- A glowing ring on each side of a robot's head that shows its state from along a corridor.
- Datum: the head's flat side face, depth inward.
- Recess: 54 diameter and 1 deep, then a well of 50 diameter down to 2.7.
- Light source: a round module, 34 diameter and 1.7 thick, on the well's floor. It shines sideways, all round its edge.
- A black disc, 33.7 across and 2 thick, covers the module and should end flush with the ring.
- Four M3 screws in the well, with button heads 1.65 high on a 42 circle, are reached by taking the ring off.
- The head's two shells meet across the middle of the well: the upper one is silver, the lower one black.
- Wiped clean; no load.
- 400 a year.

Light fills the well from the side and has to leave evenly toward the viewer, so the ring is opal acrylic. It is flat, and a laser cuts it from 2 mm sheet with a finished edge. Opal alone won't even out the light: the black half of the well swallows much of what the silver half throws out, so the designer of the head's shells is asked to have the whole well, floor and wall, painted white before the module goes in. The screw heads end 0.05 under the ring and take up about a sixth of their circle, so four dimmer spots will still show close up.

The outside is 53.7, which drops into the recess with 0.15 all round and rests on a ledge almost 2 wide. Tape on that ledge holds it and still lets it come off for the screws.

The bore is 34, the size of the light module, so the ring covers the well but for one notch, and the black disc fits with the same 0.15. At 2 thick, ring and disc end flush and stand 1 proud of the head. With a whole outer edge, that would give a fingernail or a blade nothing to lift: the ring's underside lies 1 below the head's face, behind a gap of 0.15. So the laser also cuts a round notch in that edge, 8 wide and 4 deep. It reaches in to a radius of 22.85, which is 2.15 past the ledge's inner edge at 25. A small screwdriver goes in there at a slant, into the 1.7 of well under the ring, and levers it up against the edge of the head's face.

Each ring is fitted with its notch at the bottom, between two of the screws, and the tape leaves that stretch of the ledge free. The notch shows as a small bright spot and lets some water from the cloth into the well; at the bottom, it can run out again.

The model, in build123d, has the ring with its notch; the white paint belongs to the head's shells:

```python
"""Ear light. z = 0 is its underside, on the ledge 1 below the head's side face; z points outward."""

from build123d import *

EAR_D = 54
EAR_BORE = 34
EAR_T = 2
NOTCH_D = 8  # centred on the outer edge, so it is 4 deep and opens into the well
CUT = Mode.SUBTRACT


def rounds(d, zs, points=((0, 0),), on=Plane.XY, mode=Mode.ADD):
    """Cylinders at points of a plane, between two heights above it."""
    with Locations(*(on.location * Pos(x, y, sum(zs) / 2) for x, y in points)):
        Cylinder(d / 2, abs(zs[1] - zs[0]), mode=mode)


def holes(d, zs, points=((0, 0),), on=Plane.XY):
    rounds(d, zs, points, on, CUT)


with BuildPart() as ring:
    rounds(EAR_D - 0.3, (0, EAR_T))
    holes(EAR_BORE, (0, EAR_T))
    holes(NOTCH_D, (0, EAR_T), [(EAR_D / 2 - 0.15, 0)])  # a screwdriver lifts the ring here; it is fitted at the bottom

result = ring.part
```
